Each front wheel of a 30 kg outdoor robot turns on one of these, so 60 a year. The datum is the flat outer face of the steering knuckle, which has an M10 thread 16 mm deep. The wheel runs on two 6001 ball bearings, 12 × 28 × 8 mm. Their inner rings, about 17 mm over the shoulder, lie 5 to 13 mm and 29 to 37 mm from the face, with a loose sleeve between them. A 1.6 mm washer and an M8 lock nut, 9.2 mm high, clamp the rings together. A dust cap closes the space 59 mm out.

The tyre's middle is 21 mm from the face. It carries 74 N at rest, three times that over bumps, and 60 N sideways at a radius of 100 mm.

Bump and side load together bend the axle at the knuckle with 222 × 21 + 60 × 100 = 10.7 N m. The relief behind the M10 thread, 7.6 mm across, is the weakest section. Alone it would see 248 MPa, which quenched and tempered 42CrMo4 takes easily and plain bar might not. It is turned, threaded at both ends and zinc-plated. Plating adds 0.01 mm or more, so on a seat turned to a full 12 mm the bearings, with bores of 11.992 to 12.000 mm, would not slide on. The seat is therefore g6, 11.983 to 11.994 mm, measured over the zinc, and is drawn at 11.988 mm. The bearings then sit between 0.017 mm loose and 0.002 mm tight, and go on by hand.

A 16.5 mm collar, 5 mm long, seats on the knuckle and relieves that section. On its other side it holds the first bearing, and it is small enough to touch only the inner ring. Two flats, 14 mm apart, take a spanner for screwing the axle in.

The 12 mm seat ends 36 mm out, 1 mm inside the second bearing, so the nut clamps the rings and not the shaft's shoulder. The M8 end reaches 50 mm, just over 2 mm past the nut and clear of the cap.

The part in FreeCAD (millimetres):

```python
"""Stub axle, along z from the robot's middle outward; the knuckle's face is at z = 126."""

import FreeCAD as App
import Part
from FreeCAD import Vector

SIDES = {"left": -1, "right": 1}
PITCH = {8: 1.25, 10: 1.5}
KNUCKLE_FACE = 126
STUB_COLLAR = 16.5
STUB_SEAT = 11.988  # g6 over the zinc, for bearings 6001
STUB_FLATS = 14
HUB_BEARINGS = (131, 155)


def half_section(points):
    """Half of a turned piece's section, from points (diameter, z)."""
    ring = [Vector(d / 2, 0, z) for d, z in points]
    return Part.Face(Part.makePolygon(ring + ring[:1]))


def thread_relief(size, z, width, pitch):
    """DIN 76 relief on a shaft along z."""
    root = size - 1.6 * pitch
    return [(size, z), (root, z), (root, z + width)], [(root, z), (root, z + width), (size, z + width)]


STUB_ROOT, STUB_NECK, STUB_END = KNUCKLE_FACE - 13, HUB_BEARINGS[1] + 7, 176


def make_stub_axle():
    edge = 0.5  # chamfer
    root_relief, _ = thread_relief(10, KNUCKLE_FACE - 2.5, 2.5, PITCH[10])
    _, end_relief = thread_relief(8, STUB_NECK, 2.5, PITCH[8])
    section = half_section([
        (0, STUB_ROOT),
        (10 - 2 * edge, STUB_ROOT),
        (10, STUB_ROOT + edge),
        *root_relief,
        (STUB_COLLAR - 2 * edge, KNUCKLE_FACE),
        (STUB_COLLAR, KNUCKLE_FACE + edge),
        (STUB_COLLAR, HUB_BEARINGS[0] - edge),
        (STUB_COLLAR - 2 * edge, HUB_BEARINGS[0]),
        (STUB_SEAT, HUB_BEARINGS[0]),
        (STUB_SEAT, STUB_NECK - edge),
        (STUB_SEAT - 2 * edge, STUB_NECK),
        *end_relief,
        (8, STUB_END - edge),
        (8 - 2 * edge, STUB_END),
        (0, STUB_END),
    ])
    stub = section.revolve(Vector(0, 0, 0), Vector(0, 0, 1), 360)
    for side in SIDES.values():  # spanner flats
        x = min(side * STUB_FLATS / 2, side * 10)
        stub = stub.cut(Part.makeBox(10 - STUB_FLATS / 2, 20, HUB_BEARINGS[0] - KNUCKLE_FACE, Vector(x, -10, KNUCKLE_FACE)))
    return stub.removeSplitter()


result = make_stub_axle()
Part.show(result)
```
